- Tightened by fingers alone, about 1 N m, to clamp a plastic plate to a rail with some 450 N.
- Datum: the plate's outer face, on the screw's axis, mm.
- An M6 screw stands out 25, ending in a flat tip 8.4 wide that must stay visible. A 7.8 neck fills the first 1.2 and tapers to the thread by 2.7.
- The thread is a bought ISO 4032 nut, 10 across flats and 5.2 high, its inner face at 12. It must turn with the knob and stay in it.
- The plate has a 6.6 slot, open downward from the neck.
- Two ribs stand 20 apart astride the axis. Within 15 of the axis they reach up to 11.5 out.
- A wall lies 53 out; leave 20 for fingers.
- Indoors, 0–50 °C.
- 24,000 a year.

The ribs decide the shape. An 18 mm collar fits between them and is 14 mm high, which lifts the wings clear over their tops. The wings span 30 mm, so 1 N m takes about 33 N at each end. At 27 mm overall, 26 mm remains to the wall.

The collar is cored to 11 mm, which clears the neck and keeps the walls even. A 3.5 mm floor above the core carries the nut; 450 N shears it at about 4 MPa.

The nut is pressed into a hexagon pocket 0.1 mm under its size, in a 16 mm hub. That squeeze has to last through many tightenings, so I choose polyamide 6 with 30 % glass. Plain flats would not hold every nut: ISO 4032 lets an M6 nut be as small as 9.78 mm across flats, which is 0.12 mm loose in 9.9 mm. So each of the pocket's six flats has a crush rib 0.15 mm high, as long as the nut is thick; the 9.6 mm left between opposite ribs squeezes even that nut by 0.18 mm. A gap between the wings lets the nut in and leaves the screw's tip in view.

A simple two-plate mould parts under the wings, with 1 degree of draft on both sides, and its two cores meet at the pocket's floor.

The model, in CadQuery:

```python
"""Twist knob. The collar bears on z = 0, close to the plate's braces, and lifts the wings over them. The nut is pressed into the hub."""

import math

import cadquery as cq

root_r = 0.4  # where the wings meet the hub; twice as much at the end of the collar's core
collar_d, collar_h, collar_bore, hub_d, hub_h = 18, 14, 11, 16, 20
nut_z, nut_floor, nut_press, knob_bore = 12, 3.5, 0.1, 6.6
grip_span, grip_t, grip_h, grip_r, gap_w, gap_angle, knob_draft = 30, 3.4, 27, 3, 18, 70, 1
m6_nut = (6, 10, 5.2)
crush_h, crush_r = 0.15, 0.3  # a rounded rib on each of the pocket's flats grips even a nut of 9.78

collar = cq.Workplane("XY").circle(collar_d / 2).extrude(collar_h, taper=-knob_draft)
plate = (
    cq.Workplane("XY", origin=(0, 0, collar_h))
    .slot2D(grip_span, grip_t)
    .extrude(grip_h - collar_h, taper=knob_draft)
)
gap_floor = gap_w - 2 * (grip_h - hub_h) / math.tan(math.radians(gap_angle))
gap = (
    cq.Workplane("XZ")
    .polyline([
        (-gap_floor / 2, hub_h),
        (gap_floor / 2, hub_h),
        (gap_w / 2, grip_h),
        (-gap_w / 2, grip_h),
    ])
    .close()
    .extrude(grip_t, both=True)
)
hub = (
    cq.Workplane("XY", origin=(0, 0, collar_h))
    .circle(hub_d / 2)
    .extrude(hub_h - collar_h, taper=knob_draft)
)
knob = (
    collar.union(plate)
    .cut(gap)
    .union(hub)
    .edges(cq.selectors.BoxSelector(
        (-grip_span, -grip_span, collar_h + 1), (grip_span, grip_span, hub_h - 1)
    ))
    .fillet(root_r)
)

ears = (
    cq.Workplane("XY")
    .box(grip_span, 2 * collar_d, grip_h, centered=(True, True, False))
    .edges("|Y and >Z")
    .fillet(grip_r)
)
bore = (
    cq.Workplane("XY")
    .circle(collar_bore / 2)
    .extrude(nut_z - nut_floor, taper=knob_draft)
    .faces(">Z")
    .edges()
    .fillet(2 * root_r)
)
nut_corner_r = (m6_nut[1] - nut_press) / 2 / math.cos(math.radians(30))
nut = (
    cq.Workplane("XY", origin=(0, 0, nut_z))
    .polyline([
        (nut_corner_r * math.cos(math.radians(a)), nut_corner_r * math.sin(math.radians(a)))
        for a in range(30, 390, 60)
    ])
    .close()
    .extrude(grip_h)
)
screw_hole = cq.Workplane("XY").circle(knob_bore / 2).extrude(grip_h)

crush_ribs = (
    cq.Workplane("XY", origin=(0, 0, nut_z))
    .polarArray((m6_nut[1] - nut_press) / 2 + crush_r - crush_h, 0, 360, 6)
    .circle(crush_r)
    .extrude(m6_nut[2])
)

result = knob.intersect(ears).cut(bore).cut(nut.cut(crush_ribs)).cut(screw_hole)
```
